Arm for a servo's output shaft, to drive a push rod without play.

Datum: the shaft's end, on its axis.
- Shaft: 25-tooth spline, 5.9 mm over the tips and 5.3 mm at the roots, standing 4.4 mm proud of a fixed 14 mm boss. Its end has an M3 thread for an optional centre screw.
- Rod ends: M3 screws at 20 and 24 mm from the axis, fitted from either face.
- Height: at most 5 mm above the shaft's end.

Stall torque is 3.43 N m, or 143 N at the outer hole, in both directions. Users take the arm off and refit it at another angle. It works outdoors. We ship one with each servo, 20,000 a year.

A plain spline socket needs clearance to go on, and that shows as play at the rod. So the socket, 0.05 mm oversize and 3.6 mm deep, is clamped: a 0.8 mm slit runs through the 15 mm hub to a 3.2 mm relief hole. An M2 screw on each side of the spline, from opposite sides of the hub, closes it.

I mill it from 6061-T6, broach the spline, then drill, tap and slit; clear anodising suits it to outdoor use.

- The hub is 5.8 mm thick and stands 0.8 mm above the boss. A 1 mm web rests on the shaft's end, with a 3.2 mm hole and a 9 mm counterbore for the centre screw.
- The arm is 7.2 × 4 mm. Taken as one section, the legs beside the relief hole bend at 143 × 15.3 / 39.5 mm³ = 55 MPa.
- A pad under the link holes gives 5.1 mm of full M3 thread.

The part in build123d (millimetres):

```python
"""Horn. The origin is on the shaft's axis at the hub's underside, 3.6 mm below the shaft's end; z points away from the servo."""

import math
from build123d import *

LEAD_IN = 0.3
EDGE_BREAK = 0.15
SPLINE_TEETH = 25
SPLINE_D = 5.9
SPLINE_ROOT_D = 5.3
SPLINE_LAND = 0.1  # flat on each tip and in each root
HORN_T, HUB_D, ARM_W, ARM_T, ARM_BLEND = 5.8, 15, 7.2, 4, 12
LINK_HOLES, LINK_THREAD = (20, 24), 3
LINK_PAD_W, LINK_PAD_H = 6.4, 1.4
HUB_BEVEL = 1.6  # along both sides of the hub's underside
HORN_CHAMFER = 0.5
COUNTERBORE_D, COUNTERBORE_H, HORN_HOLE = 9, 1.2, 3.2
HORN_SPLINE_H, HORN_SPLINE_PLAY = 3.6, 0.05
SLIT, RELIEF_X, RELIEF_D = 0.8, 8.7, 3.2
CLAMP_X, CLAMP_Z, CLAMP_SEAT = 4.8, 2, 3
CLAMP_NOTCH_W, CLAMP_NOTCH_H = 4.6, 4.1
CLAMP_NOTCH_R = 1.1  # the cutter's corner
CLAMP_D = 2
CLAMP_HOLE = 2.2
DOWN = (Align.CENTER, Align.CENTER, Align.MAX)


def polar(radius, degrees):
    return radius * math.cos(math.radians(degrees)), radius * math.sin(math.radians(degrees))


def spline_points(play=0):
    """Corners of the 25T serration."""
    tip_r, root_r, step = (SPLINE_D + play) / 2, (SPLINE_ROOT_D + play) / 2, 360 / SPLINE_TEETH
    land = math.degrees(SPLINE_LAND / 2 / tip_r)
    tooth = [(root_r, land - step / 2), (tip_r, -land), (tip_r, land), (root_r, step / 2 - land)]
    return [polar(r, k * step + a) for k in range(SPLINE_TEETH) for r, a in tooth]


def horn_outline():
    with BuildSketch() as outline:
        Circle(HUB_D / 2)
        with Locations((LINK_HOLES[1] / 2, 0)):
            SlotCenterToCenter(LINK_HOLES[1], ARM_W)
        fillet(outline.vertices().filter_by(lambda v: 0 < v.X < HUB_D / 2), ARM_BLEND)
    return outline.sketch


def link_pad():
    with BuildSketch(Plane(origin=(sum(LINK_HOLES) / 2, 0, HORN_T - ARM_T))) as pad:
        SlotCenterToCenter(LINK_HOLES[1] - LINK_HOLES[0], LINK_PAD_W)
    return pad.sketch


def clamp_seats():
    return [Plane(origin=(side * CLAMP_X, -side * CLAMP_SEAT, CLAMP_Z), x_dir=(side, 0, 0), z_dir=(0, -side, 0)) for side in (1, -1)]


with BuildPart() as horn:
    extrude(horn_outline(), HORN_T)
    chamfer(horn.edges().group_by(Axis.Z)[-1], HORN_CHAMFER)
    with BuildSketch():  # the arm is thinner than the hub
        with Locations((LINK_HOLES[0], 0)):
            Rectangle(2 * LINK_HOLES[0], 2 * HUB_D)
        Circle(HUB_D / 2, mode=Mode.SUBTRACT)
    extrude(amount=HORN_T - ARM_T, mode=Mode.SUBTRACT)
    extrude(link_pad(), -LINK_PAD_H)
    with BuildSketch(Plane.YZ):
        with GridLocations(HUB_D, 0, 2, 1):
            RegularPolygon(HUB_BEVEL, 4)
    extrude(amount=HUB_D / 2, both=True, mode=Mode.SUBTRACT)
    with Locations((0, 0, HORN_T)):
        CounterBoreHole(HORN_HOLE / 2, COUNTERBORE_D / 2, COUNTERBORE_H)
    chamfer(horn.faces().sort_by(Axis.Z)[-1].inner_wires()[0].edges(), LEAD_IN)
    with Locations(*((x, 0, HORN_T) for x in LINK_HOLES)):
        CounterSinkHole(LINK_THREAD / 2, LINK_THREAD / 2 + LEAD_IN, None, 90)
    with Locations((RELIEF_X, 0, HORN_T)):
        CounterSinkHole(RELIEF_D / 2, RELIEF_D / 2 + EDGE_BREAK, None, 90)
        Box(RELIEF_X + HUB_D, SLIT, HORN_T, align=(Align.MAX, Align.CENTER, Align.MAX), mode=Mode.SUBTRACT)
    with BuildSketch():  # 25T socket
        Polygon(*spline_points(HORN_SPLINE_PLAY), align=None)
    extrude(amount=HORN_SPLINE_H, mode=Mode.SUBTRACT)
    for seat in clamp_seats():  # one clamp screw on each side of the spline, from opposite sides
        with BuildSketch(seat):
            with Locations((0, -CLAMP_Z)):
                RectangleRounded(CLAMP_NOTCH_W, 2 * CLAMP_NOTCH_H, CLAMP_NOTCH_R)
        extrude(amount=HUB_D / 2, mode=Mode.SUBTRACT)
        with Locations(seat):
            Cylinder(CLAMP_HOLE / 2, CLAMP_SEAT, align=DOWN, mode=Mode.SUBTRACT)
            Cylinder(CLAMP_D / 2, HUB_D, align=DOWN, mode=Mode.SUBTRACT)

result = horn.part
```
